Mount for the two rear motors of a toy quadcopter, in the open tail where it is seen. Datum midway between the four rotors: y rearward, z from the floor.

- Motors: cans 7 mm across and 20 mm long at (±32.5, 45), shaft down, from z 15 to 35. Two 0.7 mm leads leave the top of each, end in a plug of 4.3 x 2.9 mm and must reach the middle. The two motors turn opposite ways: the one at x = -32.5 turns anticlockwise seen from above, and a mark beside it must show this.
- A clip-on cap closes each motor from below. It hooks over three barbs, 2 mm wide and 0.5 mm proud of a 10.9 mm body, with their ledges at z 19. One barb points outboard.
- Stands on the chassis at z 20.4: pegs 1.3 mm across and 1.5 mm high at (±8, 44.2), holes for tapping screws at (±6.5, 50.8), driven from above.
- A fairing passes over the middle at z 31.6.
- 55 mm blades turn below, up to z 11, and need free air.
- Hard landing: 8 N down on each motor. Thrust: up to 30 g, upward.
- 100,000 pieces a year.

The motors hang 22.5 mm out from a narrow foot, in air that the blades need. A solid arm would block it, so I use two slim bars, one low and one high, the low one 4.5 mm farther forward: the lower 1.6 mm wide and 1.5 mm high, the upper 3 mm wide with its top at z = 30.8. A hollow pedestal on the foot carries the upper bar, and two thin webs stand on the lower one and stiffen it near the foot.

In a hard landing the moment at the foot's edge is 8 x 22.5 = 180 N mm. With the bars 7.8 mm apart that is 23 N in each, or about 10 MPa in the lower one, before the bars' own bending. PP should take that for a moment, which a drop test has to confirm. The carrier is injection moulded in one piece with both pods.

Each pod grips its can in 6.90 mm bands and stops it at a lip at z = 35, so thrust seats the motor. Three windows and three grooves let air past the can. The leads leave through gaps in the pod's top and lie in a trough in the upper bar. The foot has two holes for the pegs and two for the screws.

The model, in CadQuery:

```python
"""Rear carrier."""

import math
import cadquery as cq

ROTOR_X, ROTOR_Y = 32.5, 45  # the four axes stand at +-x, +-y; the nose points to -y
MOTOR_D, MOTOR_L, MOTOR_Z = 7, 20, 15  # can; height of its front face, which looks down
WALL = 0.8
CLEAR_D = 1.6
PEG_D = 1.3
PEG_PLAY = 0.1
MARK_D, MARK_H = 1.2, 0.4  # a pip under the low bar, beside the motor that takes the anticlockwise blade
BASE = -4  # what is cut away below the part reaches down to here
TOP = 46  # and the cuts that open the pods' tops reach up to here
DECK_Z = 20.4  # the carrier stands on the chassis here
POD_D = 10.9
POD_FOOT = 16.5
REAR_POD_TOP = 36.4
SEAT_D, SEAT_L = MOTOR_D - 0.1, 2.5  # press fit of the 7 mm motor can, in two bands of the pod and in the cap; 0.06 of it is left when the motor is hot
SEAT_LIP = 0.7  # bears on the can's rim, and lets the motor's plug through
WINDOW_W = 2.4
REAR_WINDOW_Z = 22
GROOVE_W = 2.8  # for air, between the lands of the seat
BARB_W, BARB_OUT, BARB_Z = 2, 0.5, 19
LOW_BAR_Y, LOW_BAR_H = (41.5, 43.1), 1.5
TOP_BAR_Y, TOP_BAR_Z = (45.3, 48.3), (27, 30.8)
WEB_X, WEB_Z = (22, 20.4), 28.2  # the two webs that stand on the low bar: their outer edge at foot and top, and their top
FOOT_X, FOOT_Y, LEAD_GATE = 10, 53, 7  # half width and rear edge of its foot, half width of the notch for the leads
CARRIER_SCREWS, CARRIER_PEGS = [(6.5, 50.8), (-6.5, 50.8)], [(8, 44.2), (-8, 44.2)]


def slope(degrees):
    return math.tan(math.radians(degrees))


def both(shape):
    """A shape and its mirror image across the centre line."""
    return shape.mirror("YZ", union=True)


def prism(x, y, z0, z1, draft):
    """The oblong at z0, drawn to z1; it narrows that way by the draft, and widens if the draft is negative."""
    width, depth = x[1] - x[0], y[1] - y[0]
    loss = 2 * abs(z1 - z0) * slope(draft)
    return (
        cq.Workplane("XY", origin=(sum(x) / 2, sum(y) / 2, z0))
        .rect(width, depth)
        .workplane(offset=z1 - z0)
        .rect(width - loss, depth - loss)
        .loft(ruled=True)
    )


def post(at, d, z0, z1, draft=1):
    """A round post or pin, d across at z0, that narrows toward z1 by the draft."""
    height = z1 - z0
    cone = cq.Solid.makeCone(d / 2, d / 2 - height * slope(draft), height, cq.Vector(*at, z0), cq.Vector(0, 0, 1))
    return cq.Workplane(obj=cone)


def pins(points, d, z0, z1):
    return cq.Workplane("XY", origin=(0, 0, z0)).pushPoints(points).circle(d / 2).extrude(z1 - z0)


def turn(shape, angle):
    return shape.rotate((0, 0, 0), (0, 0, 1), angle)


def turned(profile):
    """A profile of (r, z) revolved about z."""
    return turn(cq.Workplane("XZ").polyline(profile).close().revolve(360, (0, 0, 0), (0, 1, 0)), 33)


def along_y(profile, y0, y1):
    return cq.Workplane("XZ", origin=(0, y0, 0)).polyline(profile).close().extrude(y0 - y1)


def thrice(shape, start=0):
    return turn(shape, start).union(turn(shape, start + 120)).union(turn(shape, start + 240))


def pod_form(top, window_z, shoulder, window_r):
    """A motor pod from outside: three windows that reach in to window_r, and under each a barb for the cap."""
    foot = POD_FOOT - 1
    barb = prism((MOTOR_D / 2 + 1, POD_D / 2 + BARB_OUT), (-BARB_W / 2, BARB_W / 2), BARB_Z, foot, -1)
    window = prism((window_r, POD_D), (-WINDOW_W / 2, WINDOW_W / 2), window_z, top + 1, -0.7)
    return (
        turn(post((0, 0), POD_D, foot, top), 33)
        .edges(">Z")
        .fillet(shoulder)
        .union(thrice(barb, 60))
        .cut(thrice(window, 60))
        .cut(post((0, 0), 3, MOTOR_Z + MOTOR_L - 1, top + 1, -3))  # a pin through here pushes a worn motor out
    )


def pod_room(groove_top, window_z):
    """The motor's seat: three lands, each split by a window, grip the can under the lip, and a pad under each window grips it again. Between the lands lie three grooves for air."""
    r, seat = SEAT_D / 2, MOTOR_Z + MOTOR_L
    grooves = thrice(prism((1, r + 2), (-GROOVE_W / 2, GROOVE_W / 2), POD_FOOT - 1, groove_top + 3, 1)).intersect(
        turned([(0, POD_FOOT - 2), (r + 1.15, POD_FOOT - 2), (r + 0.85, groove_top), (r - 1.4, groove_top + 1.8), (0, groove_top + 1.8)])
    )
    pads = thrice(prism((r - 0.5, r + 1), (0.25 - WINDOW_W / 2, WINDOW_W / 2 - 0.25), POD_FOOT, seat - 1, -0.6), 60).cut(
        turned([(0, POD_FOOT - 1), (r + 0.7, POD_FOOT - 1), (r + 0.7, window_z - SEAT_L - 2), (r, window_z - SEAT_L), (r, seat), (0, seat)])
    )
    room = turned([(0, POD_FOOT - 1.5), (r + 0.6, POD_FOOT - 1.5), (r + 0.5, POD_FOOT), (r + 0.38, POD_FOOT + 0.5), (r + 0.22, seat - SEAT_L - 1), (r, seat - SEAT_L),
                   (r, seat), (r - SEAT_LIP, seat), (r - SEAT_LIP - 0.05, groove_top + 2), (0, groove_top + 2)])
    return room.cut(pads).union(grooves)


def pod_parting(*outward):
    """What lies under a pod: it gives the foot its chamfer and the barbs their ramps."""
    ramp = [(0, BASE + 1), (0, POD_FOOT), (POD_D / 2 - 0.4, POD_FOOT), (POD_D / 2 + BARB_OUT + 0.25, BARB_Z - 0.5)]
    return turned([*ramp, *outward, (outward[-1][0] + 0.5, BASE + 1)])


def rear_pods(pod):
    return both(turn(pod, 180).translate((ROTOR_X, ROTOR_Y, 0)))


def carrier_foot():
    height = DECK_Z + WALL - POD_FOOT
    y0 = LOW_BAR_Y[1] - 0.5
    upper, lower = [
        cq.Sketch().rect(2 * (FOOT_X + grow), FOOT_Y - y0 + 2 * grow).vertices().fillet(1 + grow)
        for grow in (0, height * slope(1))
    ]
    return (
        cq.Workplane("XY", origin=(0, (y0 + FOOT_Y) / 2, DECK_Z + WALL))
        .placeSketch(upper, lower.moved(cq.Location((0, 0, -height))))
        .loft(ruled=True)
    )


def carrier_form():
    reach, floor, lip = ROTOR_X - POD_D / 2 + 2.4, TOP_BAR_Z[0] + WALL, MOTOR_Z + MOTOR_L
    pod = (
        pod_form(REAR_POD_TOP, REAR_WINDOW_Z, 0.5, 2)
        .cut(post((0, 0), SEAT_D - 2 * SEAT_LIP + 0.1, lip + WALL, TOP, -8))
        .cut(thrice(prism((2, POD_D), (-0.85, 0.85), lip - 0.2, TOP, -3)))  # the leads leave between the claws
    )
    webs = prism((-reach, reach), (LOW_BAR_Y[1] - WALL - 0.2, LOW_BAR_Y[1] - 0.2), WEB_Z, DECK_Z, -0.6).intersect(
        both(along_y([(FOOT_X - 3, DECK_Z), (WEB_X[0], DECK_Z), (WEB_X[1], WEB_Z), (FOOT_X, WEB_Z)], LOW_BAR_Y[0], TOP_BAR_Y[0]))
    )
    return (
        prism((-reach, reach), LOW_BAR_Y, DECK_Z + LOW_BAR_H, POD_FOOT - 0.5, -1)
        .union(webs)
        .union(prism((-reach, reach), TOP_BAR_Y, TOP_BAR_Z[1], POD_FOOT - 0.5, -0.6))
        .union(carrier_foot())
        .cut(prism((-reach + 3.4, reach - 3.4), (TOP_BAR_Y[0] + WALL, TOP_BAR_Y[1] - WALL), floor, TOP_BAR_Z[1] + 1, -1))  # trough for the leads
        .cut(prism((-LEAD_GATE, LEAD_GATE), (TOP_BAR_Y[0] - 1, TOP_BAR_Y[0] + 1.2), floor, TOP_BAR_Z[1] + 1, -3))
        .union(rear_pods(pod))
    )


def carrier_room():
    end = ROTOR_X - POD_D / 2 - 0.15
    pod = pod_parting((7.5, POD_FOOT + 0.8)).union(pod_room(MOTOR_Z + MOTOR_L - 1, REAR_WINDOW_Z))
    return (
        cq.Workplane("XY", origin=(0, 0, BASE))
        .box(300, 300, POD_FOOT - 0.3 - BASE, centered=(True, True, False))
        .union(prism((-end, end), (LOW_BAR_Y[0] - 2, FOOT_Y + 2), POD_FOOT - 1, DECK_Z, 2))
        .union(both(prism((FOOT_X + 0.5, end - 0.25), (TOP_BAR_Y[0] - 1, TOP_BAR_Y[1] + 1.5), DECK_Z - 1, TOP_BAR_Z[0], 2)))
        .union(prism((-FOOT_X + 0.5, FOOT_X - 0.5), (TOP_BAR_Y[0] + WALL, TOP_BAR_Y[1] - WALL), DECK_Z - 1, TOP_BAR_Z[0], 0.6))  # hollows the pedestal
        .union(rear_pods(pod))
        .union(pins(CARRIER_SCREWS, CLEAR_D, DECK_Z - 1, DECK_Z + 2))
        .union(pins(CARRIER_PEGS, PEG_D + PEG_PLAY, DECK_Z - 1, DECK_Z + 2))
        .cut(post((3 - end, sum(LOW_BAR_Y) / 2), MARK_D, DECK_Z - MARK_H, DECK_Z + 1, -3))
    )


form = carrier_form()
room = carrier_room()

result = form.cut(room)
```
